Four finger-turned latches hold down the sealed lid of a small outdoor aircraft, which makes 8,000 a year. Each turns on a bush 4 mm across and 3.75 mm long, under a screw head 5.5 mm across; an O-ring of 4 mm bore and 1.5 mm cord lies below it, to be squeezed by about a quarter, and pushes up with 20 N. From the pivot, the lid's edge is 5.2 mm away and the middle of its seal 7.3 mm; the lid is a dome of 180 mm radius, square to the pivot and level with the latch's seat, and its rim rounds off 0.6 mm deep over the last 3 mm. The latch must press inside the seal with 6.4 N, climb onto a lid that stands 0.8 mm high, and free it after a quarter turn.

Bush and O-ring leave 3.75 - 1.15 = 2.6 mm for the latch's thickness. It bears 9.5 mm from the pivot, inside the seal, so the moment is 6.4 x 9.5 = 61 N mm. Beside the 4.2 mm bore, 2.8 mm of width remains at full thickness, which gives about 19 MPa. Glass-filled nylon carries that easily and moulds well at this size.

The head must push back with 26.4 N, 2.3 mm off the axis. That lies within its 2.75 mm radius, so the latch stays flat on the O-ring.

The plan is a 7.6 mm hub tapering to a 3.2 mm tip, 11.5 mm out. Turned sideways, the hub reaches only 3.8 mm and clears the lid. Underneath runs a keel 1 mm wide, sloped to lie along the dome, with 20 degree flanks that climb the lid's edge from either side. Near the tip their outer edges stand 1.1 x tan 20° = 0.4 mm above the keel, enough to pass over the rounded rim, which the seal lifts to 0.8 - 0.6 = 0.2 mm; a square rim would stop them. A flat 7 mm foot covers the O-ring.

The model, in FreeCAD:

```python
"""Latch."""

import math
import FreeCAD as App
import Part
from FreeCAD import Vector

DOME_RADIUS = 180
LATCH_D, LATCH_TIP_W, LATCH_TIP_CORNER, LATCH_REACH, LATCH_T = 7.6, 3.2, 1, 11.5, 2.6
LATCH_PRESS = 9.5  # pivot to where the keel bears, inside the seal
LATCH_KEEL, LATCH_RAMP = 1, 20  # width of the keel and slope of the flanks beside it; they ride onto a lid that stands 1 high, and the seal lifts it 0.8
LATCH_FOOT_D, LATCH_BORE = 7, 4.2
EDGE_BREAK = 0.3


def tan(degrees):
    return math.tan(math.radians(degrees))


def latch_outline():
    hub, tip = LATCH_D / 2, LATCH_TIP_W / 2
    lean = math.asin(hub / math.hypot(LATCH_REACH, tip)) - math.atan(tip / LATCH_REACH)
    left, right = (Vector(hub * math.sin(lean), way * hub * math.cos(lean), 0) for way in (1, -1))
    arc = Part.Arc(left, Vector(-hub, 0, 0), right).toShape()
    sides = Part.makePolygon([right, Vector(LATCH_REACH, -tip, 0), Vector(LATCH_REACH, tip, 0), left])
    return Part.Face(Part.Wire([arc] + sides.Edges))


slope = LATCH_PRESS / DOME_RADIUS
keel = App.Placement(
    Vector(LATCH_PRESS / 2, 0, 0),
    App.Rotation(Vector(0, 1, 0), Vector(slope, 0, 1), Vector(1, 0, -slope), "ZXY"),
)  # tangent to the lid where it bears
flank = (LATCH_D - LATCH_KEEL / 2) * tan(LATCH_RAMP)

latch = latch_outline().translated(Vector(0, 0, -LATCH_T)).extrude(Vector(0, 0, 2 * LATCH_T))
corners = [e for e in latch.Edges if e.BoundBox.XMin > LATCH_REACH - 0.01 and e.BoundBox.ZLength > LATCH_T]
latch = latch.makeFillet(LATCH_TIP_CORNER, corners)
latch = latch.makeFillet(EDGE_BREAK, [e for e in latch.Edges if e.CenterOfMass.z > LATCH_T - 0.01])

points = [
    (-LATCH_D, -LATCH_D),
    (LATCH_D, -LATCH_D),
    (LATCH_D, flank),
    (LATCH_KEEL / 2, 0),
    (-LATCH_KEEL / 2, 0),
    (-LATCH_D, flank),
]
profile = Part.makePolygon([Vector(x, y, -LATCH_REACH) for x, y in points + points[:1]])
below = Part.Face(profile).extrude(Vector(0, 0, 2 * LATCH_REACH))
below.Placement = keel
latch = latch.cut(below)

latch = latch.fuse(Part.makeCylinder(LATCH_FOOT_D / 2, LATCH_T - EDGE_BREAK)).removeSplitter()
latch = latch.cut(Part.makeCylinder(LATCH_BORE / 2, 3 * LATCH_T, Vector(0, 0, -LATCH_T)))

result = latch
Part.show(result)
```
